Twelve coils are wound over this part at the front end of a stator, one part per motor, 10,000 a year. It keeps the wire off the iron and in place. Datum: the stack's front face and the axis.

- Teeth are 6.2 mm wide, every 30°; the bore is 48.2 mm. Each slot is closed at the bore: 2.2 mm wide at radius 24.6, opening to 7.5 mm at radius 25.9.
- Each coil of 1.18 mm wire fills radius 26.4 to 32.8. It builds 3.4 mm high at the inner end and 4.6 mm further out.
- Paper slot liners stand 0.4 mm out of the slots.
- After winding, the outer iron ring slides over the part. Its inside is at radius 34.1, with tongues 3.4 mm wide reaching in to 33.2 at every tooth.
- A bearing hub stands 6.5 mm away, inside radius 27.

The wire is wound under tension. Resin is poured round everything later, and the coils reach about 134 °C.

PPS-GF40 stays stiff at 134 °C under tight wire, and moulding makes the fence, twelve crowns and all the posts in one shot.

- A crown 1.6 mm high covers each tooth, with 1.2 mm radii so that the wire bends over no sharp edge.
- Toward the bore, a fence 5 mm high holds the turns. That is the crown plus the coil's 3.4 mm there.
- At the outer end, posts rise 6.2 mm, the crown plus 4.6 mm. They end at radius 34, so the iron ring passes with at least 0.1 mm to spare. A 3.6 mm gap splits them into a pair on each tooth, one on either side of the ring's tongue.
- The posts are relieved by 0.5 mm beside the teeth, where the liners stand out 0.4 mm.
- Four pegs, 2.4 mm wide and 2.5 mm long, enter the narrow feet of the slots and locate the part before winding.

CAD program (FreeCAD, mm):

```python
"""End insulator. The front one: two posts on each tooth keep the turns from sliding off, and pass on both sides of the yoke's tongue."""

import math

import FreeCAD as App
import Part
from FreeCAD import Vector

MOULD_DRAFT, CORE_DRAFT = 1, 0.6
SLOTS = 12
TOOTH_W = 6.2
SLOT_FLOOR = 34.1
SHOE_ROOT = 25.9
TONGUE_R = 1.7
LINER_CUFF = 0.4
CROWN_H, CROWN_R = 1.6, 1.2  # the wire is drawn over rounded shoulders
FENCE_ID, FENCE_OD, FENCE_H = 48.4, 51.6, 5
PEG_T, PEG_W, PEG_L = 1.1, 2.4, 2.5  # four pegs go into the slots, under the liners
POST_W, POST_OD = 9.4, 68  # the front posts pass through the yoke
COIL_TO = 32.8
COIL_BUILD = 4.6
SLOT_ANGLE = 360 / SLOTS


def tan(degrees):
    return math.tan(math.radians(degrees))


def outline(corners):
    """A face through corners (x, y, z)."""
    points = [Vector(*c) for c in corners]
    return Part.Face(Part.makePolygon(points + points[:1]))


def turned(shape, angle):
    """A copy of shape, turned about the motor's axis."""
    return shape.rotated(Vector(0, 0, 0), Vector(0, 0, 1), angle)


def slot_flank(x):
    """Half the slot's width at x along its middle line; the teeth have parallel sides."""
    return x * tan(SLOT_ANGLE / 2) - TOOTH_W / 2 / math.cos(math.radians(SLOT_ANGLE / 2))


def slot_room(height):
    """A slot as the liner bounds it, with its middle line on +x."""
    side = [(x, slot_flank(x), 0) for x in (SHOE_ROOT, SLOT_FLOOR)]
    return outline([(x, -y, z) for x, y, z in side] + side[::-1]).extrude(Vector(0, 0, height))


CUFF_ROOM = LINER_CUFF + 0.1


def peg_plan(inset, z):
    """A peg's section at height z, made smaller all round by inset; its outer side follows the fence."""
    inner = SHOE_ROOT - 0.1 - PEG_T + inset
    y = PEG_W / 2 - inset
    r = FENCE_OD / 2 - inset
    outer = math.sqrt(r**2 - y**2)
    a, b = Vector(outer, -y, z), Vector(outer, y, z)
    c, d = Vector(inner, y, z), Vector(inner, -y, z)
    return Part.Wire([
        Part.Arc(a, Vector(r, 0, z), b).toShape(),
        Part.LineSegment(b, c).toShape(),
        Part.LineSegment(c, d).toShape(),
        Part.LineSegment(d, a).toShape(),
    ])


# Behind the coil on each tooth, a block that a groove splits into two posts
post_h = CROWN_H + COIL_BUILD
lean = post_h * tan(CORE_DRAFT)
front, back = COIL_TO + 0.05, POST_OD / 2 + 1
near, far = TONGUE_R + 0.1, POST_W / 2
post = outline([
    (front - 1, near, 0),
    (front - 1, far, 0),
    (front - 1, far - lean, post_h),
    (front - 1, near + lean, post_h),
]).extrude(Vector(back - front + 2, 0, 0))
post = post.common(outline([
    (front, 0, 0),
    (back, 0, 0),
    (back, 0, post_h),
    (front + lean, 0, post_h),
]).extrude(Vector(0, POST_W, 0)))
post = post.common(Part.makeCone(POST_OD / 2, POST_OD / 2 - lean, post_h))
post = post.cut(turned(slot_room(CUFF_ROOM), SLOT_ANGLE / 2))
posts = [post, post.mirror(Vector(0, 0, 0), Vector(0, 1, 0))]

half, start = TOOTH_W / 2, (FENCE_ID + FENCE_OD) / 4
crown = Part.makeBox(COIL_TO + 0.3 - start, TOOTH_W, CROWN_H, Vector(start, -half, 0))
shoulders = [
    e for e in crown.Edges
    if abs(e.CenterOfMass.z - CROWN_H) < 1e-4 and abs(abs(e.CenterOfMass.y) - half) < 1e-4
]
crown = crown.makeFillet(CROWN_R, shoulders)

fence_lean = FENCE_H * tan(MOULD_DRAFT)
fence = Part.makeCone(FENCE_OD / 2, FENCE_OD / 2 - fence_lean, FENCE_H)
fence = fence.cut(Part.makeCone(FENCE_ID / 2, FENCE_ID / 2 + fence_lean, FENCE_H))

peg = Part.makeLoft([peg_plan(0, 0), peg_plan(PEG_L * tan(MOULD_DRAFT), -PEG_L)], True, True)

parts = [turned(shape, i * SLOT_ANGLE) for i in range(SLOTS) for shape in posts + [crown]]
parts += [turned(peg, SLOT_ANGLE / 2 + i * 90) for i in range(4)]
body = fence.fuse(parts).removeSplitter()

result = body
Part.show(result)
```
